- Joins the two halves of a lantern's door hinge. The door has two such hinges.
- The knuckles form a stack 20 mm long, with a 2.4 mm bore and 4.4 mm outside. The bore is upright.
- It goes in from above once the painted door is in place. There is 29 mm of free height over the upper stack, below the eaves.
- It must stay in for good, even when the lantern is turned over. The end below the stack can be reached with pliers from the side.
- The door must turn freely on it, with 30 µm of paint on every part.
- Side load: about 6 N when the lantern is snatched up.
- We'll use 40,000 a year.

A plain wire pin carries 6 N with ease, so retention decides the design. I use 2 mm cold-heading steel, C10C, which is soft enough to head and later to pinch.

The head is 3.6 mm across and 0.8 mm high, with a rounded top. It can't enter the 2.4 mm bore, and it stays inside the knuckle's 4.4 mm. It takes only about 2.5 mm of wire, so one blow forms it.

The shank fills the 20 mm stack. Below that, pliers pinch the tail once the door hangs. It spreads over 1 mm, then runs on flat for 2 mm, 1 mm thick and 3.4 mm wide, so it can't pass back up the bore. The whole pin is under 24 mm long and can be dropped in beneath the eaves.

The 0.4 mm of play in the bore leaves nearly 0.3 mm after painting.

The model, in CadQuery:

```python
"""Hinge pin. Headed above; once the door hangs, pliers pinch its end flat from the side. The blank has a round `tail`."""

from math import atan2, cos, pi, sin
import cadquery as cq

PINCH = 0.5                 # a flattened wire keeps this share of its thickness
HINGE_L = 20
PIN_D, HEAD_D, HEAD_H, TAIL_FLAT = 2, 3.6, 0.8, 2


def flattened(d, length):
    """The end of a wire along z: it spreads over half its diameter, then runs on flat, wide along x."""
    thick = PINCH * d
    x = pi * (d ** 2 - thick ** 2) / (4 * thick) / 2
    y = thick / 2
    corner = atan2(y, x)

    def rim(angle):
        return (d / 2 * cos(angle), d / 2 * sin(angle))

    return (
        cq.Workplane("XY")
        # the round end is divided into four arcs, one for each side of the slot
        .moveTo(d / 2, 0)
        .threePointArc(rim((pi - corner) / 2), rim(pi - corner))
        .threePointArc(rim(pi), rim(pi + corner))
        .threePointArc(rim(3 * pi / 2), rim(-corner))
        .threePointArc(rim(-corner / 2), (d / 2, 0))
        .close()
        .workplane(offset=d / 2)
        .moveTo(x, y)
        .lineTo(-x, y)
        .threePointArc((-x - y, 0), (-x, -y))
        .lineTo(x, -y)
        .threePointArc((x + y, 0), (x, y))
        .close()
        .loft()
        .faces(">Z")
        .wires()
        .toPending()
        .workplane()
        .extrude(length)
    )


tail = 0

head = (
    cq.Workplane("XY", origin=(0, 0, HINGE_L / 2))
    .circle(HEAD_D / 2)
    .extrude(HEAD_H)
    .faces(">Z")
    .edges()
    .fillet(HEAD_H / 2)
)
shank = (
    cq.Workplane("XY", origin=(0, 0, HINGE_L / 2))
    .circle(PIN_D / 2)
    .extrude(-HINGE_L - tail)
)
pin = head.union(shank)
if not tail:
    pin = pin.union(
        flattened(PIN_D, TAIL_FLAT)
        .rotate((0, 0, 0), (1, 0, 0), 180)
        .translate((0, 0, -HINGE_L / 2))
    )

result = pin
```
